Design the piece that ties a cross tube to the leg of a drone's landing gear. The leg is a plain 28 mm tube that mustn't be drilled here. The cross tube ends in a fork with an 8.2 mm slot and an M6 bolt across it, 34 mm from the leg's axis; the slot ends 14 mm beyond the bolt. The fork's cheeks reach 11 mm from the bolt toward the leg, and the cross tube leaves 12.7 degrees off square to it. A rough landing pulls with 350 N along the cross tube, and a hanging hose adds about 160 N downward. 200 are needed yearly, for wet outdoor use.

Without holes in the leg, friction must hold, so this is a slit collar: 36 mm outside, 28.2 mm bore and 48 mm tall. Two M4 screws, 26 mm apart, close a 1.5 mm slit. The height keeps the downward load, which acts 34 mm out, from tilting the collar.

Opposite the slit stands an 8 mm tongue with a 6.1 mm hole for the fork's bolt. It is as tall as the collar at its root and tapers to 8 mm at its end. That saves weight and lets the fork sit at its 12.7 degrees without touching the slot's floor; the tongue ends 11 mm past the bolt. Rounded blends of 5.5 mm join tongue and screw lug to the ring.

The outline is the same at every height, so 6061-T6 is profiled and bored in one set-up. The second face, taper, bolt hole, screws and slit need others.

The part in build123d (millimetres):

```python
"""Leg clamp. A slit collar round the leg (along Z), with a tongue for the cross tube's fork."""

from math import hypot
from build123d import *

CLEAR = {3: 3.4, 4: 4.5, 5: 5.5, 6: 6.6, 8: 9, 10: 11}  # clearance holes, ISO 273
SPOT = {3: 6.5, 4: 8, 5: 10}  # spot faces under cap screws
LEAD_IN = 0.5
SLIT_W = 1.5
COLLAR_D = 36
LEG_SEAT_D = 28.2
CLAMP_H = 48
TONGUE_W = 8
TONGUE_AT = 34
FORK_R = 11
FORK_HOLE = 6.1
SMALL_LUG_W = 14
SMALL_LUG_DROP = 9
SMALL_BLEND = 5.5


def at(point, z=(0, 0, 1), x=None):
    """A place with its z along a direction."""
    return Location(Plane(point, x_dir=x, z_dir=z))


Y = Vector(0, 1, 0)
Z = Vector(0, 0, 1)
CUT = Mode.SUBTRACT


def block(xs, ys, zs, mode=Mode.ADD):
    """A box between two values on each axis; a single size is centred."""
    spans = [v if isinstance(v, tuple) else (-v / 2, v / 2) for v in (xs, ys, zs)]
    with Locations(tuple((a + b) / 2 for a, b in spans)):
        Box(*(abs(b - a) for a, b in spans), mode=mode)


def rod(points, along, d, length, mode=Mode.ADD):
    """Round bosses, or holes, that run from each point along a direction."""
    with Locations(*[at(p, along) for p in points]):
        Cylinder(d / 2, length, align=(Align.CENTER, Align.CENTER, Align.MIN), mode=mode)


def holes(points, along, d, depth):
    rod(points, along, d, depth, CUT)


def lead_in(point, along, d, size=LEAD_IN):
    """The chamfer at the mouth of a bore."""
    with Locations(at(point, along)):
        Cone(d / 2 + size, d / 2, size, align=(Align.CENTER, Align.CENTER, Align.MIN), mode=CUT)


def outline(points, plane=Plane.XY):
    """A sketch through corners (u, v), or (u, v, radius) where they are round."""
    with BuildSketch(plane) as sketch:
        area = sum(a[0] * b[1] - a[1] * b[0] for a, b in zip(points, [*points[1:], points[0]]))
        Polygon(*[p[:2] for p in (points if area > 0 else points[::-1])], align=None)
        for u, v, r in (p for p in points if len(p) == 3):
            fillet(sketch.vertices().sort_by_distance((u, v, 0))[0], r)
    return sketch.sketch


CLAMP_SCREWS = [(-COLLAR_D / 2 - 4, SMALL_LUG_W / 2 - 2, z) for z in (-13, 13)]

r, half = COLLAR_D / 2, CLAMP_H / 2
with BuildPart() as part:
    with BuildSketch() as plan:
        Circle(r)
        Rectangle(TONGUE_AT + FORK_R, TONGUE_W, align=(Align.MIN, Align.CENTER))
        Rectangle(r + SMALL_LUG_DROP, SMALL_LUG_W, align=(Align.MAX, Align.CENTER))
        fillet([v for v in plan.vertices() if abs(hypot(v.X, v.Y) - r) < 1e-3], SMALL_BLEND)
    extrude(amount=half, both=True)
    for s in (1, -1):
        extrude(outline([(r + 4, s * half), (TONGUE_AT + 4, s * 10), (TONGUE_AT + FORK_R, s * 4), (TONGUE_AT + FORK_R, s * half)], Plane.XZ), r, both=True, mode=CUT)
    holes([(0, 0, half)], -Z, LEG_SEAT_D, CLAMP_H)
    for s in (1, -1):
        lead_in((0, 0, s * half), -s * Z, LEG_SEAT_D)
    block((-r - SMALL_LUG_DROP, 0), SLIT_W, CLAMP_H, CUT)
    holes(CLAMP_SCREWS, Y, SPOT[4], r)
    holes(CLAMP_SCREWS, -Y, CLEAR[4], SMALL_LUG_W / 2 - 2)
    holes([(x, 0, z) for x, y, z in CLAMP_SCREWS], -Y, 4, r)
    holes([(TONGUE_AT, r, 0)], -Y, FORK_HOLE, 2 * r)

result = part.part
```
